A robot's frame has a room for two circuit boards. This part closes it and gives access to six push buttons that release the brakes.

All positions are from the centre of the opening, x then y, in mm.

- Opening 170 x 160 in a flat frame of 210 x 200, with a rubber gasket of the same outline
- Eight M6 threads: at the four corners (±95, ±90) and midway along the sides (±95, 0) and (0, ±90)
- A motor stands 29 mm in front of the threaded face, over the threads at (-95, -90) and (-95, 0). Only a spanner reaches in there.
- Buttons behind the opening at x = 22 and 66, y = -6, 22 and 50. Each is pressed through a bought rubber cap that seals in a 12 mm hole.
- A guard plate over the buttons has two M4 threads at (44, 8) and (44, 36). Its screws come from inside.
- Splashed coolant, dust and oil mist outside
- It is taken off for every board repair. 800 a year.

Nothing here needs depth, so the cover is a flat sheet. It is 210 x 200 mm with 10 mm corners and covers the whole gasket. I take 3 mm S235: the sheet must press the rubber between bolts that stand up to 95 mm apart, and a thin one would bow and leak there.

One laser cut makes every opening: eight holes of 6.6 mm for the bolts, six of 12 mm for the button caps and two of 4.5 mm for the guard's screws. The laser places them in one run, so the caps sit true over their buttons. No thread or insert is needed in the sheet, and the two screw holes into the room can be closed with sealing washers.

Tumbling breaks the edges, which protects the rubber caps and the fitter's hands. Paint keeps coolant off the steel.

CAD program (FreeCAD, mm):

```python
"""Board cover."""

import FreeCAD as App
import Part
from FreeCAD import Vector

Z, ORIGIN = Vector(0, 0, 1), Vector(0, 0, 0)

CLEARANCE = {4: 4.5, 5: 5.5, 6: 6.6, 8: 9, 10: 11, 12: 13.5, 16: 17.5}
SHEET = 3
BOARD_COVER = (210, 200, 10)
BOARD_COVER_RIM = [(-95, -90, 0), (-95, 0, 0), (-95, 90, 0), (0, 90, 0), (95, 90, 0), (95, 0, 0), (95, -90, 0), (0, -90, 0)]
BOARD_COVER_SCREWS = (BOARD_COVER_RIM, 6)  # hexagon heads: a spanner reaches the first two behind the motor
BRAKE_SEAT = App.Placement(Vector(80, 76, 0), App.Rotation(Z, 180))
BUTTONS = [(x, y) for x in (14, 58) for y in (26, 54, 82)]
BUTTON_GUARD_SCREWS = ([(0, -14, 0), (0, 14, 0)], 4)


def flat_holes(screws, at=ORIGIN):
    points, m = screws
    return [Part.makeCylinder(CLEARANCE[m] / 2, SHEET, at + Vector(*p)) for p in points]


def board_cover():
    length, width, radius = BOARD_COVER
    sheet = Part.makeBox(length, width, SHEET, Vector(-length / 2, -width / 2, 0))
    corners = [e for e in sheet.Edges if abs(e.CenterOfMass.z - SHEET / 2) < 0.001]
    sheet = sheet.makeFillet(radius, corners)
    holes = flat_holes(BOARD_COVER_SCREWS)
    holes += flat_holes(BUTTON_GUARD_SCREWS, BUTTON_MIDDLE)
    holes += [Part.makeCylinder(6, SHEET, p) for p in button_holes()]
    return sheet.cut(holes)


def button_holes():
    return [BRAKE_SEAT.multVec(Vector(x, y, 0)) for x, y in BUTTONS]


BUTTON_MIDDLE = sum(button_holes(), ORIGIN) / len(BUTTONS)

result = board_cover()
Part.show(result)
```
